The elbow of a welding robot holds two drives at right angles. Datum: elbow axis at the elbow reducer's seat; x forward, z up, y toward the motor.

- Elbow reducer: 130 mm pilot, sixteen M6 on 145 mm.
- Elbow motor: face y 39, 110 mm pilot, four M8 on 145 mm; 55 mm shaft seal.
- Roll reducer, along x at y 65, z 200: seat x 130, 128 mm pilot, ten M5 on 143 mm.
- Roll bearing 110 x 140 x 16 and seal, x 268 to 297.
- Lower arm's 30 mm buffers, y −22: faces at x 19, z −144 and x −73, z −90 with the elbow at zero; contact at −87° and +162°.
- Valve plate: four M6, x 170 and 238, y 21 and 109, z 282.
- A 27 mm harness arrives at y −100, in a clamp on one M5 at x 162, y −85, z 134; its plugs need a dry room.
- Port plate over an opening in the neck: face y 101, three M4 at x 120, z 96; x 222, z 98; x 133, z 20.

Forearm: 21 kg, plus 25 kg at 1 m. Elbow peak, under its brake: 1,330 N m. 1,500 yearly.

Two crossed housings and a cable room in one piece make a shape that only cores can hollow out, so this is a sand casting. A356 keeps the weight at the elbow down.

A short barrel takes the elbow reducer from one side and its motor from the other, with a 12 mm wall and the shaft seal between them. A hollow neck, 91 mm wide, rises from it to a 156 mm tube for the roll drive. The roll reducer sits at the rear of this tube and the bearing at the front, so the forearm is held at two places well apart. Both seats are finished in one set-up, because the roll shaft runs in both. The bearing's seat is bored 0.08 mm under 140 mm: aluminium grows more than the steel ring, which would otherwise come loose when warm.

On the harness side, a box with 7 mm walls opens at y −85, where a flat face takes a cover. Its rear wall has two M16 threads for the motor leads' glands. Cast lugs meet the buffers face on.

The part in build123d (millimetres):

```python
"""Elbow casing.

Here y counts from the roll axis: the elbow reducer's seat lies at y -65. In names and comments U is the elbow axis and R the roll axis.
"""

import math
from collections import namedtuple
from functools import cache
from build123d import *

Pad = namedtuple("Pad", "way top floor u0 u1 v0 v1")
Bore = namedtuple("Bore", "way top floor d at cored lead", defaults=((0, 0), 0, 0))
Holes = namedtuple("Holes", "way top spots d depth kind pitch", defaults=("drill", 0))  # drill, sink, ream, tap, tap through
Slot = namedtuple("Slot", "way top floor d start end")  # one end mill wide, from an open end
Pocket = namedtuple("Pocket", "way top floor u0 u1 v0 v1 r")
Sheet = namedtuple("Sheet", "t outline holes windows fold", defaults=((), (), 0))  # a disc's outline is its diameter; a fold runs along x at y = 0, the outside corner
PITCH = {3: 0.5, 4: 0.7, 5: 0.8, 6: 1, 8: 1.25, 10: 1.5, 12: 1.75, 14: 1, 16: 2, 20: 1}
CLEAR = {3: 3.4, 4: 4.5, 5: 5.5, 6: 6.6, 8: 9, 10: 11, 16: 18}
STOCK = 3  # machining stock on castings
LEAD = 0.5  # lead-in chamfer
ROLL_TIGHT = 0.08
ZERO_KEY = 4  # casing and forearm each have a notch this wide: the roll axis stands at zero when one key lies in both


def pitch_of(holes):
    return holes.pitch or PITCH[holes.d]


def ring_of(pcd, count, first=0, centre=(0, 0)):
    return [polar(pcd / 2, first + 360 * k / count, centre) for k in range(count)]


def polar(r, angle, centre=(0, 0)):
    return centre[0] + r * math.cos(math.radians(angle)), centre[1] + r * math.sin(math.radians(angle))


def swung(corners, angle, centre=(0, 0)):
    """The outline turned anticlockwise about its origin, which then lies at centre."""
    return [(*polar(v, angle + 90, polar(u, angle, centre)), *radius) for u, v, *radius in corners]


def oblong(u0, u1, v0, v1, r=0):
    return [(u0, v0, r), (u1, v0, r), (u1, v1, r), (u0, v1, r)]


def four(u0, u1, v0, v1):
    return [corner[:2] for corner in oblong(u0, u1, v0, v1)]


LOWER_ARM = 760
ELBOW_RISE = 200
ROLL_AXIS = (0, ELBOW_RISE)
STOPS = dict(L=(-106, 157), U=(-87, 162))
BUFFER_H = 15
Drive = namedtuple("Drive", "stator wall inlet seat back face flange pilot hub case_pcd case_m out_pcds out_m pinion spur")
LARGE = Drive(110, 15, 17, 55, 81, 97, 221, 182, 160, 202, 10, (122, 88), 10, 20, 49)  # the robot's two lower axes
MEDIUM = Drive(72, 12, 14, 39, 61, 79, 159, 130, 112, 145, 6, (94, 66), 8, 16, 33)  # U
MOTOR_CORNERS = 165
MOTOR_PILOT = 110
MOTOR_PCD = 145
MOTOR_SEAL_D = 55
MOTOR_SEAL = (4, 10)
U_MOTOR_Y = -26


def drive_seats(drive, axis, level, at):
    """Seats for motor, shaft seal and reducer case in a housing whose motor face lies at level and looks along +axis."""
    up, down, seat = "+" + axis, "-" + axis, level - drive.seat
    return dict(
        motor_face=Bore(up, level + STOCK, level, MOTOR_CORNERS + 4, at, 40),
        motor_pilot=Bore(up, level, level - MOTOR_SEAL[0], MOTOR_PILOT, at, 40, LEAD),
        seal=Bore(up, level - MOTOR_SEAL[0], level - MOTOR_SEAL[1], MOTOR_SEAL_D, at, 40, LEAD),
        shaft=Bore(up, level - MOTOR_SEAL[1], level - drive.wall - STOCK - 1, 46, at, 40),
        motor_screws=Holes(up, level, ring_of(MOTOR_PCD, 4, 45, at), 8, 15, "tap through" if drive is LARGE else "tap"),
        case_face=Bore(down, seat - 5, seat, drive.flange + 4, at, drive.pilot - 2 * STOCK),
        case_pilot=Bore(down, seat, level - drive.wall, drive.pilot, at, drive.pilot - 2 * STOCK, LEAD),
        case_screws=Holes(down, seat, ring_of(drive.case_pcd, 16, 11.25, at), drive.case_m, 2 * drive.case_m + 3, "tap"))


BOSS_BUFFERS = [(4, -87, 616), (-58, -87, 670)]  # where the lower arm's two buffers are mounted; z counts from the shoulder axis
MARK_HOLES = [(-12, 0), (12, 0)]
BARREL = [(100, 94, 94), (-120, 94, 85), (-120, -100, 108), (100, -100, 99)]
BARREL_ROOM = [(88, 87, 86), (-112, 87, 79), (-112, -90, 97), (88, -90, 88)]
BARREL_Y, NECK_Y = (-65, 35), (-58, 33)
NECK = [(58, -88), (296, 132), (296, 190), (136, 190), (136, 92, 45), (20, 92)]
ROLL_R, ROLL_X = 78, (130, 298)
ROLL_BEARING = (268, 284)
ROLL_SEAT = 140
R_FACE_X = 166
R_PILOT = 128
R_CASE_PCD = 143
R_CASE_SCREWS = ring_of(R_CASE_PCD, 12, 15)[:5] + ring_of(R_CASE_PCD, 12, 15)[7:]
SIDE_BOX = [(142, 274, 22), (142, 70, 30), (214, 70, 30), (286, 138, 30), (286, 274, 30)]
SIDE_BOX_Y = -150
SIDE_BOX_SCREWS = [(153, 262), (273, 261), (276, 146), (212, 80), (150, 180)]
ENTRY_ANGLE, ENTRY_CLIP = 40, (162, 134)  # the harness enters the side cover from below and behind
ENTRY_AT = polar(21.5, ENTRY_ANGLE - 90, ENTRY_CLIP)
ENTRY_WALL = (-15, -10)
PORT_Y = 36
PORT_SCREWS = [(120, 96), (222, 98), (133, 20)]
PORT_PLATE = Sheet(3, [(108, 106, 9), (128, 0, 9), (248, 106, 7)], [(PORT_SCREWS, CLEAR[4])])
TOP_PADS, TOP_PAD_Z = (170, 238), 282
U_LUGS = [swung([(x + out * (BUFFER_H + u), z - LOWER_ARM + v, 4) for u, v in shape], -angle) for (x, _, z), out, angle, shape in zip(
    BOSS_BUFFERS, (1, -1), STOPS["U"], (four(0, 62, -19, 19), [(0, -19), (0, 30), (36, 62), (60, 36), (22, -14)]))]
U_LUG_Y = -101
U_GREASE, ROLL_CLIP, BARREL_CLIP = (0, -41), (202, -88), (-15, 5)
GLAND_X, GLANDS = 140, {"R gland": (-96, 239), "U gland": (-95, 143)}
BARREL_BOSS, BARREL_BOSS_X, FIN_X = (-5, -42), -114, -118
ZERO_LUG_Y, ZERO_SCREWS = -46, [(-48, -111), (-16, -111)]
ROLL_MARK_AT, ROLL_MARK_Y, ZERO_PAD = (268, 185), 82, 9  # the pad's half width
CASING_WORK = dict(
    **drive_seats(MEDIUM, "Y", U_MOTOR_Y, (0, 0)),
    rear_face=Bore("-X", ROLL_X[0] - STOCK, ROLL_X[0], 2 * ROLL_R + 2, ROLL_AXIS, R_PILOT - 2 * STOCK),
    rear_pilot=Bore("-X", ROLL_X[0], R_FACE_X, R_PILOT, ROLL_AXIS, R_PILOT - 2 * STOCK, LEAD),
    rear_screws=Holes("-X", ROLL_X[0], [(y, z + ELBOW_RISE) for y, z in R_CASE_SCREWS], 5, 12, "tap"),
    gland_faces=Holes("-X", GLAND_X - 2, list(GLANDS.values()), 26, 2, "sink"),
    glands=Holes("-X", GLAND_X, list(GLANDS.values()), 16, 9, "tap through", 1.5),
    barrel_hole=Holes("-X", BARREL_BOSS_X, [BARREL_BOSS], 6, 10, "tap"),
    fin_holes=Holes("-X", FIN_X, [(-55, 45), (-55, 77)], 6, 10, "tap"),
    front_face=Bore("+X", ROLL_X[1] + STOCK, ROLL_X[1], 2 * ROLL_R + 2, ROLL_AXIS, 130),
    front_seat=Bore("+X", ROLL_X[1], ROLL_BEARING[0], ROLL_SEAT - ROLL_TIGHT, ROLL_AXIS, 132, LEAD),
    box_face=Pad("-Y", SIDE_BOX_Y - STOCK, SIDE_BOX_Y, 138, 290, 66, 278),
    box_screws=Holes("-Y", SIDE_BOX_Y, SIDE_BOX_SCREWS + [ENTRY_CLIP], 5, 12, "tap"),
    port_face=Pad("+Y", PORT_Y + 2, PORT_Y, 104, 240, 2, 109),
    port_screws=Holes("+Y", PORT_Y, PORT_SCREWS, 4, 9, "tap"),
    zero_screws=Holes("+Y", ZERO_LUG_Y, ZERO_SCREWS, 4, 10, "tap"),
    mark_face=Pad("+Y", ROLL_MARK_Y + 2, ROLL_MARK_Y, 246, 304, 174, 196),
    zero_notch=Slot("+Y", ROLL_MARK_Y, ROLL_MARK_Y - 3, ZERO_KEY, (ROLL_X[1] + 8, ROLL_MARK_AT[1]), (ROLL_X[1] - 8, ROLL_MARK_AT[1])),
    mark_holes=Holes("+Y", ROLL_MARK_Y, swung(MARK_HOLES, 0, ROLL_MARK_AT), 4, 7.5, "tap"),
    clip_screw=Holes("+Z", 274, [ROLL_CLIP], 5, 7, "tap through"),
    grease_screw=Holes("+Z", 94, [U_GREASE], 8, 14, "tap"),
    grease_way=Holes("+Z", 94, [U_GREASE], 5.5, 31),
    barrel_screw=Holes("+Z", 94, [BARREL_CLIP], 5, 7, "tap through"),
    top_screws=Holes("+Z", TOP_PAD_Z, four(*TOP_PADS, -44, 44), 6, 13, "tap"))
ADD, CUT, KEEP = Mode.ADD, Mode.SUBTRACT, Mode.INTERSECT


def spot(axis, level, at=(0, 0)):
    u, v = at[:2]
    return Vector({"X": (level, u, v), "Y": (u, level, v), "Z": (u, v, level)}[axis[-1]])


def across(axis, level=0):
    return {"X": Plane.YZ.offset(level), "Y": Plane.XZ.offset(-level), "Z": Plane.XY.offset(level)}[axis[-1]]


def rounded(corners):
    """For each corner of an outline: where its arc starts, the arc's middle, where it ends, and its radius (negative if clockwise)."""
    arcs = []
    for before, here, after in zip(corners[-1:] + corners[:-1], corners, corners[1:] + corners[:1]):
        p, r = Vector(*here[:2]), here[2] if len(here) > 2 else 0
        a, b = (Vector(*before[:2]) - p).normalized(), (Vector(*after[:2]) - p).normalized()
        if not r:
            arcs.append((p, p, p, 0))
            continue
        half = math.acos(a.dot(b)) / 2
        arcs.append((p + a * (r / math.tan(half)), p + (a + b).normalized() * (r / math.sin(half) - r), p + b * (r / math.tan(half)), math.copysign(r, b.cross(a).Z)))
    return arcs


def inset(corners, by):
    """The outline that lies so far inside this one."""
    hand = math.copysign(1, sum(a[0] * b[1] - b[0] * a[1] for a, b in zip(corners, corners[1:] + corners[:1])))
    moved = []
    for before, here, after in zip(corners[-1:] + corners[:-1], corners, corners[1:] + corners[:1]):
        p = Vector(*here[:2])
        a, b = (p - Vector(*before[:2])).normalized(), (Vector(*after[:2]) - p).normalized()
        q = p + Vector(-(a + b).Y, (a + b).X) * (hand * by / (1 + a.dot(b)))
        moved.append((q.X, q.Y, max(here[2] - by * hand * math.copysign(1, a.cross(b).Z), 2) if here[2:] and here[2] else 0))
    return moved


def outline(corners):
    arcs, edges = rounded(list(corners)), []
    for (start, middle, end, r), following in zip(arcs, arcs[1:] + arcs[:1]):
        if r:
            edges.append(Edge.make_three_point_arc(start, middle, end))
        edges.append(Edge.make_line(end, following[0]))
    face = Face(Wire(edges))
    return face if face.normal_at().Z > 0 else -face


def disc(d, at=(0, 0)):
    return Pos(*at[:2]) * Face(Wire.make_circle(d / 2))


def prism(axis, shape, start, end, mode=ADD, edges=(0, 0), draft=0):
    """Extrudes an outline from one level to another, narrowing by the draft, with the edges of its two ends rounded."""
    face = across(axis, start) * (outline(shape) if isinstance(shape, list) else shape)
    way = spot(axis, math.copysign(1, end - start))
    with BuildPart() as feature:
        extrude(face if face.normal_at().dot(way) > 0 else -face, abs(end - start), dir=way, taper=draft)
        for r, which in zip(edges, (0, -1)):
            if r:
                fillet(feature.faces().sort_by(Axis((0, 0, 0), way))[which].edges(), r)
    add(feature.part, mode=mode)


def rod(axis, d, start, end, spots=((0, 0),), mode=ADD, edges=(0, 0), draft=0):
    with BuildPart() as feature:
        prism(axis, disc(d), start, end, edges=edges, draft=draft)
    with Locations(*(spot(axis, 0, at) for at in spots)):
        add(feature.part, mode=mode)


def revolved(axis, profile):
    way, side = spot(axis, 1), spot(axis, 0, polar(1, 187))
    return Solid.revolve(Plane((0, 0, 0), side, side.cross(way)) * outline(profile), 360, Axis((0, 0, 0), way))


def turned(axis, profile, spots=((0, 0),), mode=ADD):
    """Revolves a half section of (radius, level) about the axis."""
    with Locations(*(spot(axis, 0, at) for at in spots)):
        add(revolved(axis, profile), mode=mode)


def blend(part, r):
    """Fillets the crease that the last feature made."""
    fillet(part.edges(Select.NEW), r)


def drill_of(holes):
    """The drill that starts these holes, and how deep its full diameter goes."""
    if holes.kind.startswith("tap"):
        return round(holes.d - pitch_of(holes) + 0.01, 1), holes.depth + (2 * pitch_of(holes) if holes.kind == "tap" else 0)
    return (holes.d - 0.2, holes.depth + 1) if holes.kind == "ream" else (holes.d, holes.depth)


def machined(work):
    tools = []
    for cut in work.values() if isinstance(work, dict) else work:
        into = -float(cut.way[0] + "1")
        if isinstance(cut, (Pad, Pocket)):
            tools.append(Solid.extrude(across(cut.way, cut.floor) * outline(oblong(*cut[3:])), spot(cut.way, cut.top - into - cut.floor)))
            continue
        if isinstance(cut, Slot):
            with BuildSketch(across(cut.way, cut.floor)) as slot:
                SlotCenterPoint((Vector(cut.start) + Vector(cut.end)) / 2, cut.end, cut.d)
            tools.append(Solid.extrude(slot.sketch.face(), spot(cut.way, cut.top - into - cut.floor)))
            continue
        r = cut.d / 2
        if isinstance(cut, Bore):
            depth, spots = abs(cut.floor - cut.top), [cut.at]
            section = [(r + cut.lead, 0), (r, cut.lead)][not cut.lead:] + [(r, depth), (0, depth)]
        else:
            (drill, depth), spots = drill_of(cut), cut.spots
            point = 0 if cut.kind == "sink" else drill / 2 * math.tan(math.radians(20))
            step = [(drill / 2, cut.depth)] * (drill < cut.d) + [(drill / 2, depth)] * (depth > cut.depth)
            section = [(r, -1), (r, cut.depth), *step, (0, depth + point)]
        tool = revolved(cut.way, [(radius, cut.top + into * deep) for radius, deep in [(0, section[0][1])] + section])
        tools += [tool.moved(Location(spot(cut.way, 0, at))) for at in spots]
    add(tools, mode=CUT)


def entry_corner(level):
    """The corner of the side box that lies behind this level along the harness."""
    return swung(oblong(level - 60, level, -80, 80), ENTRY_ANGLE, ENTRY_AT)


@cache
def casing_casting():
    with BuildPart() as box_room:
        prism("Y", inset(SIDE_BOX, 7), SIDE_BOX_Y - 5, NECK_Y[0])
        rod("X", 2 * ROLL_R - 2, 100, 300, [ROLL_AXIS], CUT)
        rod("Y", 15, SIDE_BOX_Y - 6, NECK_Y[0] + 1, SIDE_BOX_SCREWS, CUT)
        prism("Y", oblong(140, ENTRY_CLIP[0] + 8, ENTRY_CLIP[1] - 8, ENTRY_CLIP[1] + 8, 7), SIDE_BOX_Y - 6, SIDE_BOX_Y + 20, CUT)
        prism("Y", entry_corner(ENTRY_WALL[1] + 3), SIDE_BOX_Y - 6, SIDE_BOX_Y + 6, CUT)
    with BuildPart() as neck_room:
        prism("Y", [(104, -30, 8), (258, 113, 6), (146, 113, 10), (126, 83, 20), (72, 83, 6), (104, 30, 60)], NECK_Y[0] + 14, NECK_Y[1] - 10, edges=(4, 4))
    with BuildPart() as crescent:
        prism("Y", BARREL_ROOM, 0, BARREL_Y[0] + 7)
        prism("Y", oblong(-130, 0, -42, 50), 0, BARREL_Y[0], KEEP)
        rod("Y", MOTOR_CORNERS + 12, 0, BARREL_Y[0], mode=CUT)
    with BuildPart() as part:
        prism("Y", NECK, *NECK_Y, edges=(20, 20))
        rod("X", 2 * ROLL_R, ROLL_X[0] - STOCK, ROLL_X[1] + STOCK, [ROLL_AXIS])
        blend(part, 5)
        prism("Y", BARREL, BARREL_Y[0] - STOCK, BARREL_Y[1], edges=(8, 4))
        blend(part, 3)
        prism("Y", SIDE_BOX, SIDE_BOX_Y - STOCK, -18, edges=(0, 8))
        prism("Y", [(-30, 90), (FIN_X, 90, 4), (FIN_X, 0), (-30, 0)], -64, -46, edges=(3, 3))  # fin
        blend(part, 5)
        prism("Y", oblong(-57, -7, -120, -85, 6), -62, ZERO_LUG_Y, edges=(2, 2))  # lug of the zero pointers
        prism("Y", inset(PORT_PLATE.outline, -2), 0, PORT_Y + 2)
        prism("Y", oblong(ROLL_MARK_AT[0] - 20, ROLL_X[1] - 1, ROLL_MARK_AT[1] - ZERO_PAD, ROLL_MARK_AT[1] + ZERO_PAD, 2), ROLL_R - 8, ROLL_MARK_Y + 2)
        rod("X", 24, GLAND_X - 2, GLAND_X + 5, GLANDS.values())
        rod("X", 16, BARREL_BOSS_X, BARREL_BOSS_X + 14, [BARREL_BOSS], edges=(1.5, 0))
        for lug in U_LUGS:
            prism("Y", lug, -34, U_LUG_Y, edges=(3, 2))
        for x in TOP_PADS:
            prism("Z", oblong(x - 11, x + 11, -55, 55, 10), 245, TOP_PAD_Z)
            blend(part, 3)
        # Rooms for the U motor, the U reducer, the roll drive and the wiring
        prism("Y", BARREL_ROOM, U_MOTOR_Y + STOCK, 45, CUT, (2, 0))
        pilot, wall = MEDIUM.pilot / 2 - STOCK, U_MOTOR_Y - MEDIUM.wall
        turned("Y", [(0, -70), (pilot, -70), (pilot, wall), (20, wall), (20, 0), (0, 0)], mode=CUT)
        turned("X", [(0, 120), (R_PILOT / 2 - STOCK, 120), (R_PILOT / 2 - STOCK, 158), (70, 164, 3), (70, 260, 3), (66, 263), (66, 305), (0, 305)], [ROLL_AXIS], CUT)
        add([box_room.part, neck_room.part, crescent.part], mode=CUT)
        prism("Y", oblong(174, 204, 238, 266, 8), -90, -10, CUT)
        prism("Y", [(133, 40, 8), (162, 40, 10), (206, 78, 10), (206, 100, 8), (133, 100, 10)], -30, 45, CUT)
        prism("Y", oblong(158, 202, 80, 108, 9), -70, -20, CUT)
    return part.part


with BuildPart() as part:
    add(casing_casting())
    machined(CASING_WORK)

result = part.part
```
